A technician unlocks a battery module by sliding this piece to the left with the thumb, while a finger pulls the handle beside it. It must be easy to find and show which way it moves.

Sizes in mm, x from the module's centre, heights from the latch axis, the rest forward from the grille's front face:
- It drives a stem at x 12 to 16.4, 5 high, whose left 1.6 is 11.4 high. The stem ends 6.7 forward and has a 1.8 pilot hole along x, 3.5 forward, for a 2.2 screw.
- The stem comes through a window from x 7.6 to 18, 11.8 high, and moves 4.4 left.
- The handle's right side is at x 1.8; keep clear of it at full travel.
- Thumb force 15 N sideways; some users will also press inward.
- 50,000 a year; any plastic V-0.

Orange PC-ABS V0 makes the button stand out, and moulding gives the colour, the arrow and the grip in one shot. The cap is 10.2 x 18.7 mm. Its face rises 1.5 mm toward the left edge, so the thumb has something to push against, and a 0.3 mm deep arrow points the same way. At full travel the cap's edge is at x 4.2, which leaves 2.4 mm to the handle. The head of the stem's screw, 1.8 mm high, stands 0.6 mm past that edge and leaves 1.8 mm.

Under the cap a socket 6.5 mm deep takes the stem. The stem bottoms in it, which leaves 0.2 mm between socket and grille. The socket is 17.6 mm high, so it overlaps the window by 2.8 mm above and below and lands on the grille when someone presses inward.

A screw through the 2.2 mm left wall holds the stem. It needs a 2.5 mm hole, made by the mould's only slide.

CAD program (CadQuery, mm):

```python
"""Button. The socket's end lies in z = 0, which is 0.2 forward from the grille's front face."""

import cadquery as cq

WIDTH = 64.5
DRAFT, CORE_DRAFT = 1, 0.5
PLAY = 0.2
VENT_W = 3.8
VENT_H = 5.3
WEB = 1.2
VENT_X = -25.5
OPEN_COLUMNS = 7
WINDOW_X, WINDOW_H = VENT_X + OPEN_COLUMNS * (VENT_W + WEB) - VENT_W / 2, 2 * VENT_H + WEB
STROKE = 4.4
STEM = (4.4, 5)
STEM_X = WINDOW_X + STROKE
BUTTON_X, BUTTON, BUTTON_R, RIDGE_W, ARROW_X, ARROW = 13.7, (10.2, 18.7), 1.2, 2.9, 13.4, 3.4
CAP, RIDGE_H, SOCKET, SOCKET_DEPTH, SOCKET_WALL, CROSS_SCREW = 2.2, 1.5, (8.6, 17.6), 6.5, 2.2, 3.3
SMALL_CLEAR = 2.5

top, edge = SOCKET_DEPTH + CAP, BUTTON_X - BUTTON[0] / 2

button = (
    cq.Workplane("XY", origin=(BUTTON_X, 0, SOCKET_DEPTH))
    .placeSketch(cq.Sketch().rect(*BUTTON).vertices().fillet(BUTTON_R))
    .extrude(CAP + RIDGE_H, taper=DRAFT)
)

# the face rises to a finger edge at the left
face = (
    cq.Workplane("XZ")
    .polyline([(edge + RIDGE_W, top), (WIDTH, top), (WIDTH, top + RIDGE_H), (edge, top + RIDGE_H)])
    .close()
    .extrude(BUTTON[1], both=True)
)
button = button.cut(face)

# the rim, without the crease at the foot of the ridge
rim = cq.selectors.BoxSelector(
    (edge - 1, -BUTTON[1], top - 0.01), (edge + BUTTON[0] + 1, BUTTON[1], top + RIDGE_H)
)
crease = cq.selectors.BoxSelector((edge + 1, -1, top - 0.01), (BUTTON_X, 1, top + 0.01))
button = button.edges(rim - crease).fillet(0.4)

arrow = (
    cq.Workplane("XY", origin=(0, 0, top))
    .polyline([(ARROW_X, 0), (ARROW_X + ARROW, -ARROW / 2), (ARROW_X + ARROW, ARROW / 2)])
    .close()
    .extrude(-0.3, taper=20)
)

socket = (
    cq.Workplane("XY", origin=(STEM_X - SOCKET_WALL + SOCKET[0] / 2, 0, SOCKET_DEPTH))
    .placeSketch(cq.Sketch().rect(*SOCKET).vertices().fillet(0.8))
    .extrude(-SOCKET_DEPTH, taper=CORE_DRAFT)
)

stem = (
    cq.Workplane("XY", origin=(STEM_X + (STEM[0] + 0.6) / 2, 0, 0))
    .rect(STEM[0] + 0.6, WINDOW_H - PLAY)
    .extrude(SOCKET_DEPTH, taper=CORE_DRAFT)
)

screw = (
    cq.Workplane("YZ", origin=(STEM_X - 1 - SOCKET_WALL, 0, CROSS_SCREW))
    .circle(SMALL_CLEAR / 2)
    .extrude(2 * SOCKET_WALL)
)

result = button.cut(arrow).union(socket).cut(stem).cut(screw)
```
